One tube a year is needed to carry a rover's 8 kg camera head above its turning base. The head hangs on a level aluminium drum of 100 mm diameter, and the drum's axis is the datum. The base has a socket 85.4 mm across; its floor is 448 mm below the datum and its mouth 398 mm. A motor drive stands inside the base, and its plug ends 350 mm below the datum. The cables for head and drive come up outside the base, below one end of the drum, and have to get inside the tube above that plug. For transport the mast lies level, in Earth gravity too.

Standard drawn tube in 6061-T6, 85 mm outside with a 2.5 mm wall, fits the socket with room for adhesive. It needs only sawing, a cope and one hole. The top is cut to the 100 mm drum so that it can be welded all round, and the bottom is square and stands on the socket's floor.

Lying level, the head puts 8 × 9.81 × 0.4 = 31 N m on the tube at the socket's mouth. The section modulus is about 12,980 mm³, so the stress is 2.4 MPa. The head droops by roughly 0.04 mm, which leaves the cameras steady.

The cable hole is 22 mm across and goes through one wall only, 320 mm below the datum. Its lower edge is 19 mm above the plug's end, and it stays clear of the bonded length.

CAD program (CadQuery, mm):

```python
"""Mast tube. The origin lies on the drum's axis; x runs down the tube, and z along the drum's axis. The cables go in above the plug of the base's drive."""

import cadquery as cq

PLATE = 8  # thickness of the plate under the turning base
MAST_D = 85
MAST_WALL = 2.5
TILT_Z = 1620
FOLD_Z = 1040
FOLD_CHEEK_H = 50
SPOOL_TOP = 124
SPOOL_SOCKET = 50
MAST_CABLE_Z = 1300
HEAD_D = 100

tube_end_z = FOLD_Z + FOLD_CHEEK_H + PLATE + SPOOL_TOP - SPOOL_SOCKET
tube_length = TILT_Z - tube_end_z

tube = (
    cq.Workplane("YZ")
    .circle(MAST_D / 2)
    .circle(MAST_D / 2 - MAST_WALL)
    .extrude(tube_length)
)
drum = cq.Workplane("XY").circle(HEAD_D / 2).extrude(HEAD_D, both=True)
cable_hole = cq.Workplane("XY").center(TILT_Z - MAST_CABLE_Z, 0).circle(22 / 2).extrude(MAST_D)

result = tube.cut(drum).cut(cable_hole)
```
